- The latched lever that supports a breaker's toggle; when released, it lets the contacts open.
- Datum: its 2.5 mm pivot pin, lever latched; x to the load end, z to the front.
- Toggle links: on a rivet with a 2.8 mm shoulder at (8.2, 10.3), pushing with up to 225 N. The links leave 1.79 mm between them.
- The toggle's 3 mm knee pin arrives from the load side and must stop at (7.4, -5.6).
- Latch: pivot at (32, 8.7). It takes a nose reaching to 3.3 mm from its centre and blocks forward motion. Worst moment to hold: 1.93 N m.
- Tripped: 18.5° anticlockwise, against a 2.5 mm pin at (-2.1, 8.8).
- Reset: a 3 mm pin travels from (13.5, 18.0) to (21.8, 17.1) and must press the lever 2.9° past latched.
- 10,000 operations; 200,000 a year.

All the contacts lie in one plane, between links 1.79 mm apart. That suits a single blanked plate, 1.52 mm thick. Pins and latch rub on its edges, so I use 16MnCr5, case hardened: hard edges over a tough core.

The nose reaches about 30 mm from the pivot. This length keeps the latch load down: 1.93 N m over an effective 28 mm is 69 N.

A step at x 5.9 catches the knee pin just past straight. A pad on the back meets the stop pin after a trip. The horn's long edge, on the side away from the load end, is laid out from the reset pin's two end positions, so the pin rolls along it and drives the lever down to its overtravel.

Round lands of 3 mm radius leave at least one plate thickness round the 2.6 and 2.9 mm holes, which the punch needs. Bearing stress at the rivet is 225 / (2.8 x 1.52) = 53 MPa.

The model, in CadQuery:

```python
"""Cradle."""

from math import atan2, cos, degrees, radians, sin
import cadquery as cq

PLATE_T = 1.52
YOKE_AT = cq.Vector(8.5, 23)
CRADLE_AT = cq.Vector(-6, 33.8)
LATCH_AT = cq.Vector(26, 42.5)
HANDLE_TRIPPED = 15
HANDLE_RESET = -1.7
CRADLE_TRIPPED = 18.5
CRADLE_OVERTRAVEL = 2.9
CRADLE_ARM = 13.2
CRADLE_BACK = 51.5
UPPER_LINK = 16
TOGGLE_SHUT = -93  # the upper link's heading on its stop, just past straight
CRADLE_PAD = cq.Vector(7.6, 3.7)  # along and off the cradle's back, where it meets its stop pin
RESET_PIN = cq.Vector(6.5, 28.1)
PIN = 2.5
PIVOT = 3
RIVET_SHOULDER = 2.8
PLAY = 0.1


def turned(point, angle):
    p, a = cq.Vector(point), radians(angle)
    return cq.Vector(p.x * cos(a) - p.y * sin(a), p.x * sin(a) + p.y * cos(a))


def polar(radius, angle):
    return turned((radius, 0), angle)


def heading(start, end):
    return degrees(atan2((end - start).y, (end - start).x))


TOP_PIVOT = polar(CRADLE_ARM, CRADLE_BACK)
KNEE_SHUT = TOP_PIVOT + polar(UPPER_LINK, TOGGLE_SHUT)
RESET_AT = YOKE_AT + turned(RESET_PIN, HANDLE_TRIPPED)
RESET_END = YOKE_AT + turned(RESET_PIN, HANDLE_RESET)
LATCH_LINE = heading(CRADLE_AT, LATCH_AT)


def outline(*corners, r):
    """A polygon with rounded corners, as a sketch."""
    points = [cq.Vector(c) for c in corners]
    return cq.Sketch().polygon([*points, points[0]]).vertices().fillet(r).reset()


stop = KNEE_SHUT.x - PIVOT / 2
nose = [LATCH_AT - CRADLE_AT + turned(p, LATCH_LINE) for p in ((-9.3, -1.3), (-3.3, -1), (-3.3, 1.9), (-5.8, 0.55), (-9.3, 3))]
first, last = turned(RESET_AT - CRADLE_AT, -CRADLE_TRIPPED), turned(RESET_END - CRADLE_AT, CRADLE_OVERTRAVEL)
horn = [at + turned(p, heading(first, last)) for at, p in ((last, (0.2, -3.8)), (last, (1.3, -PIVOT / 2)), (first, (-2, -PIVOT / 2)))]
back = [turned(p, CRADLE_BACK) for p in ((CRADLE_ARM, 2.9), CRADLE_PAD + cq.Vector(2, 0), CRADLE_PAD - cq.Vector(2, 0), (0, 2.9))]
profile = outline((0, -2.5), (stop - 1.4, KNEE_SHUT.y - 1), (stop, KNEE_SHUT.y - 1), (stop, 2), (11, 5), *nose, (23, 12), *horn, *back, r=0.4)

top_pivot = (TOP_PIVOT.x, TOP_PIVOT.y)
plate = cq.Workplane("XZ").placeSketch(profile).extrude(PLATE_T / 2, both=True)
bosses = cq.Workplane("XZ").pushPoints([(0, 0), top_pivot]).circle(3).extrude(PLATE_T / 2, both=True)
rivet_hole = cq.Workplane("XZ").center(*top_pivot).circle((RIVET_SHOULDER + PLAY) / 2).extrude(PLATE_T, both=True)
pin_hole = cq.Workplane("XZ").circle((PIN + PLAY) / 2).extrude(PLATE_T, both=True)

result = plate.union(bosses).cut(rivet_hole).cut(pin_hole)
```
